Design the toothed bar that steers both front wheels. Datum is its axis, at mid-length.

- Pinion: 18 teeth, module 1.5, 20 degrees, 22 mm wide, its axis 20 mm above.
- Two plain bushes, from 40 to 82 mm each side of the middle. Their bore is 22 mm, and closes by about 0.04 mm when they are pressed in. A spring-loaded pad supports the bar from below.
- Working travel is 48 mm each way. At 52 mm a tie rod joint on the bar's end must meet the bush's outer face as the stop.
- The joints have M12 threaded stubs, 14 mm long.
- Rubber bellows close both ends, and air must pass between them as the bar moves.

The pinion pushes with 2 kN, 4 kN at peak. The bar runs greased. 30 a year.

Stops at 82 mm and 52 mm of travel put the ends at 134 mm, so the rack is 268 mm long.

- **Material:** at the pitch line the teeth are 15.8 mm wide. At 4 kN their root stress is about 4,000 / (15.8 x 1.5 x 0.48) = 350 MPa, which leaves structural steel no reserve. 42CrMo4 carries it, and its teeth can be induction hardened.
- **Teeth:** 27 gaps cover 64 mm each side of the middle, enough for the 52 mm to the stops. They enter the bushes, so the ends of the teeth are bevelled at 45 degrees to keep their edges off the bores.
- **Body:** turned, then ground to 21.92 mm after hardening, which also takes out the bow. That is 0.08 mm under the 22 mm bore, and about half of this play remains once the bushes are pressed in.
- **Air:** a flat along the whole top, about 1 mm deep, lets air pass the bushes.
- **Ends:** tapped M12, 18 mm deep, for the 14 mm stubs.

CAD program (CadQuery, mm):

```python
"""Rack. Along x, with a gap under the pinion; both ends take an M12 ball socket. The ends of the teeth are bevelled clear of the bushes."""

from math import pi, radians, tan
import cadquery as cq

PITCH = {3: 0.5, 4: 0.7, 5: 0.8, 6: 1, 8: 1.25, 10: 1.5, 12: 1.75, 20: 2.5}
RACK_END = 134
RACK_D = 22
MODULE = 1.5
RACK_PITCH_Z = 6.5
RACK_GAPS = 27
RACK_PLAY = 0.08
AIR_FLAT_Z = 10  # a flat along the top of the rack lets air pass the bushes, from one bellows to the other
SIDES = (-1, 1)
ON_BASE = (True, True, False)


def four(x, y):
    return [(i * x, j * y) for i in SIDES for j in SIDES]


def tap_drill(d):
    return round(d - PITCH[d] + 0.01, 1)


def tapped(x, d, depth):
    """A blind tapped hole, in from the end at x; the drill goes three pitches deeper."""
    core, end = tap_drill(d) / 2, depth + 3 * PITCH[d]
    section = [(0, 0), (0, d / 2), (depth, d / 2), (depth, core), (end, core), (end + core / tan(radians(59)), 0)]
    return (
        cq.Workplane("XY")
        .polyline([(x - a, b) for a, b in section])
        .close()
        .revolve(360, (0, 0, 0), (1, 0, 0))
    )


RACK_FLAT, RACK_TAP = RACK_GAPS * pi * MODULE / 2 + 3, 18
TOOTH_BREAK, TOOTH_BREAK_H = (11.4, 3), 8  # y and z from which a 45 degree bevel rises along the ends of the teeth

r, step, slope = (RACK_D - RACK_PLAY) / 2, pi * MODULE, tan(radians(20))
part = (
    cq.Workplane("XY")
    .polyline([(-RACK_END, 0), (RACK_END, 0), (RACK_END, r - 0.8), (RACK_END - 0.8, r), (0.8 - RACK_END, r), (-RACK_END, r - 0.8)])
    .close()
    .revolve(360, (0, 0, 0), (1, 0, 0))
)
for length, z in ((2 * RACK_FLAT, RACK_PITCH_Z + MODULE), (2 * RACK_END, AIR_FLAT_Z)):
    part = part.cut(cq.Workplane("XY", origin=(0, 0, z)).box(length, RACK_D, r, centered=ON_BASE))

low, high = step / 4 - 1.25 * MODULE * slope, step / 4 + 2 * MODULE * slope
gaps = cq.Workplane("XZ")
for x in ((k - (RACK_GAPS - 1) / 2) * step for k in range(RACK_GAPS)):
    gap = [(x - low, RACK_PITCH_Z - 1.25 * MODULE), (x + low, RACK_PITCH_Z - 1.25 * MODULE), (x + high, RACK_PITCH_Z + 2 * MODULE), (x - high, RACK_PITCH_Z + 2 * MODULE)]
    gaps = gaps.polyline(gap).close()
part = part.cut(gaps.extrude(RACK_D, both=True))

socket = tapped(RACK_END, 12, RACK_TAP)
part = part.cut(socket).cut(socket.mirror("YZ"))

(y, z), high, reach = TOOTH_BREAK, TOOTH_BREAK_H, RACK_GAPS * step / 2
for s in SIDES:
    bevel = (
        cq.Workplane("YZ")
        .polyline([(s * y, z), (s * y + high, z + high), (s * y - high, z + high)])
        .close()
        .extrude(reach, both=True)
    )
    part = part.cut(bevel)
for a, b in four(reach, y):
    part = part.cut(cq.Workplane(obj=cq.Solid.makeCone(0, high, high, pnt=cq.Vector(a, b, z))))

result = part
```
